- Passes a roller chain's torque to a gear in a hand-driven winch.
- Datum: midway between the two bearing walls, y along the shaft.
- Two 6205 bearings, bore 25, at y = -160 to -145 and 145 to 160.
- Sprocket: bore 25, keyway 8, hub from y = -201 to -160, teeth centred at -187.5, pitch radius 53.
- Gear: bore 35, keyway 10, from y = 22 to 88; teeth from 48 to 88, pitch radius 60.
- A fixed chain guide stands 26 from the axis between y = -10 and 10.
- Torque 215 Nm, a few turns at a time.
- Must come apart with hand tools. Three a year.

The sprocket overhangs its bearing, and that decides the shaft. Its pull is 215 Nm / 0.0533 m = 4.03 kN, acting 35 mm from the bearing's centre: 141 Nm. On a 25 mm journal that is 92 MPa in bending and 70 MPa in twist, about 150 MPa combined. C45 bears it without hardening.

The shaft is turned from bar, keyseated and ground. A 42 mm collar stops the gear at y = 22 and clears the chain guide by 5 mm. A circlip groove at y = 88 keeps the gear from behind, so no screw is needed inside the housing.

Shoulders of 33 mm locate the bearings. The sprocket's 8 x 7 x 36 key sees 205 MPa on the hub's flank, which is acceptable only for slow hand work. Both ends are tapped M10; the front thread holds the sprocket.

The part in build123d (millimetres):

```python
"""Right layshaft. It lies along z, which is the brief's y; the origin is the same."""

from math import acos, cos, pi, radians, sin, tan
from build123d import *

PLATE = 20  # thickness of the bearing walls
HOUSING_Y = 165
JOURNAL = 25
BEARING_W = 15
SHOULDER = 33
SEAT = 35
COLLAR = 42
SLIP = 0.04
BEARING_Y = HOUSING_Y - PLATE
CHAIN_WHEEL_W = 44
MODULE = 2.5
PINION_TEETH = 20
GEAR_Y = (22, 48, 88)
PINION_Y = (46, 90)
LAY_GEAR_Y = (160, 183, 203)
BACKLASH, SEAT_END = 0.2, 95
CIRCLIP_GROOVE = (33, 1.6)
SMALL_KEY, LARGE_KEY, GEAR_KEY = (8, 7, 36, 4), (10, 8, 40, 5), (10, 8, 63, 5)  # DIN 6885 A: width, height, length, depth in the shaft
GEAR_KEY_Y = 55
SPROCKET_HUB = -201
PITCH = {5: 0.8, 6: 1, 8: 1.25, 10: 1.5, 12: 1.75, 16: 2, 20: 2.5}
TAP_DRILL = {5: 4.2, 6: 5, 8: 6.8, 10: 8.5, 12: 10.2, 16: 14, 20: 17.5}
BASE = (Align.CENTER, Align.CENTER, Align.MIN)
UP = (0, 0, 1)
DOWN = (0, 0, -1)
RIGHT = (1, 0, 0)
BOTH = (-1, 1)


def toward(point, way):
    return Plane(point, z_dir=way).location


def boss(points, way, d, length, mode=Mode.ADD):
    with Locations(*[toward(p, way) for p in points]):
        Cylinder(d / 2, length, align=BASE, mode=mode)


def drill(points, way, d, depth):
    boss(points, way, d, depth, Mode.SUBTRACT)


def tap(points, way, d, depth, fine=0):
    """Blind threads; the core hole goes three pitches deeper."""
    drill(points, way, d, depth)
    drill(points, way, d - fine if fine else TAP_DRILL[d], depth + 3 * PITCH[d])


def outline(points, radius=0):
    """A polygon whose corners are rounded by radius, or by their own third value."""
    with BuildSketch() as sketch:
        Polygon(*[p[:2] for p in points], align=None)
        for p in points:
            if r := (p[2] if len(p) > 2 else radius):
                fillet(sketch.vertices().sort_by_distance((*p[:2], 0))[0], r)
    return sketch.sketch


def stepped(start, *steps, bore=0, edge=0.5):
    """The half section of a turned piece from its steps (diameter, end), with each outer corner broken."""
    radii = [bore / 2, *(d / 2 for d, _ in steps), bore / 2]
    ends = [start, *(z for _, z in steps)]
    points = [(bore / 2, start + edge), (bore / 2 + edge, start)] if bore else [(0, start)]
    for k, z in enumerate(ends):
        a, b = radii[k : k + 2]
        c = edge if abs(a - b) > edge else 0
        points += ([(a, z)] if k else []) + [(b - c, z), (b, z + c)] if b > a else [(a, z - c), (a - c, z)] + ([(b, z)] if k < len(steps) else [])
    points += [(bore / 2 + edge, ends[-1]), (bore / 2, ends[-1] - edge)] if bore else [(0, ends[-1])]
    return list(dict.fromkeys(points))


def turned(points):
    revolve(Plane.XZ * outline(points), Axis.Z)


def keyseat(d, places, key):
    width, height, length, depth = key
    for z in places:
        extrude(Plane((d / 2 - depth, 0, z), x_dir=UP, z_dir=RIGHT) * key_outline(length + 0.2, width), amount=height, mode=Mode.SUBTRACT)


def key_outline(length, width):
    with BuildSketch() as sketch:
        SlotOverall(length, width)
    return sketch.sketch


def teeth(module, count, turn=0, backlash=BACKLASH, addendum=1.0):
    """Involute teeth of 20 degrees, one of them on +x."""
    pitch = module * count / 2
    base, root, tip = pitch * cos(radians(20)), pitch - 1.25 * module, pitch + addendum * module
    roll = lambda r: tan(acos(min(base / r, 1))) - acos(min(base / r, 1))
    half = lambda r: (pi * module - backlash) / 4 / pitch + roll(pitch) - roll(r)
    radii = (max(base, root), (max(base, root) + tip) / 2, tip)
    edges = []
    for k in range(count):
        at = lambda r, a: (r * cos(a + 2 * pi * k / count + radians(turn)), r * sin(a + 2 * pi * k / count + radians(turn)))
        edges += [Edge.make_three_point_arc(*[at(r, s * half(r)) for r in radii]) for s in BOTH]
        edges += [Edge.make_line(at(root, s * half(base)), at(base, s * half(base))) for s in BOTH if base > root]
        edges += [Edge.make_line(at(tip, -half(tip)), at(tip, half(tip))), Edge.make_line(at(root, half(root)), at(root, 2 * pi / count - half(root)))]
    return Face(Wire(edges))


def oblong(x, y, radius=3):
    return outline([(x[0], y[0]), (x[1], y[0]), (x[1], y[1]), (x[0], y[1])], radius)


JOURNAL_END = BEARING_Y + BEARING_W
SHAFTS = {  # outer face of what it carries in front and behind, whether it has a chain wheel, and its keyed gear
    "left winch": (SPROCKET_HUB, JOURNAL_END, True, "Main gear"),
    "left lay": (-JOURNAL_END, LAY_GEAR_Y[2], False, None),
    "right winch": (-JOURNAL_END, JOURNAL_END, True, "Reversing gear"),
    "right lay": (SPROCKET_HUB, JOURNAL_END, False, "Reversing gear"),
}


def shaft_keys(name):
    """The keyseats of a winch shaft, under its chain wheel, its gear and its ends: diameter, places, key."""
    start, end, wheel, gear = SHAFTS[name]
    ends = [(start - JOURNAL_END) / 2] * (start < -JOURNAL_END) + [(JOURNAL_END + end) / 2] * (end > JOURNAL_END)
    return [(SEAT, [0] * wheel, LARGE_KEY), (SEAT, [GEAR_KEY_Y] if gear else [], GEAR_KEY), (JOURNAL, ends, SMALL_KEY)]


def cut_teeth(module, count, start, end):
    """Takes the gaps out of a turned blank."""
    with BuildSketch() as ring:
        Circle(module * (count + 4) / 2)
        add(teeth(module, count, addendum=1.1), mode=Mode.SUBTRACT)
    extrude(Pos(0, 0, start) * ring.sketch, amount=end - start, dir=UP, mode=Mode.SUBTRACT)


name = "right lay"

start, end, wheel, gear = SHAFTS[name]
front = [(JOURNAL - SLIP, -JOURNAL_END)] * (start < -JOURNAL_END) + [(JOURNAL, -BEARING_Y), (SHOULDER, 4 - BEARING_Y)]
seat = [(COLLAR, -CHAIN_WHEEL_W / 2 if wheel else GEAR_Y[0]), (SEAT - SLIP, SEAT_END)]
pinion = [(COLLAR, PINION_Y[0]), (MODULE * (PINION_TEETH + 2), PINION_Y[1])]
rear = [(JOURNAL, JOURNAL_END), (JOURNAL - SLIP, end - 0.5)] if end > JOURNAL_END else [(JOURNAL, end - 0.5)]
with BuildPart() as part:
    turned(stepped(start + 0.5, *front, *(seat if gear else pinion), (SHOULDER, BEARING_Y), *rear))
    if gear:
        revolve(Plane.XZ * oblong((CIRCLIP_GROOVE[0] / 2, SEAT), (GEAR_Y[2], GEAR_Y[2] + CIRCLIP_GROOVE[1]), 0), Axis.Z, mode=Mode.SUBTRACT)
    else:
        cut_teeth(MODULE, PINION_TEETH, *PINION_Y)
    for seats in shaft_keys(name):
        keyseat(*seats)
    tap([(0, 0, start + 0.5)], UP, 10, 20)
    tap([(0, 0, end - 0.5)], DOWN, 10, 20)

result = part.part
```
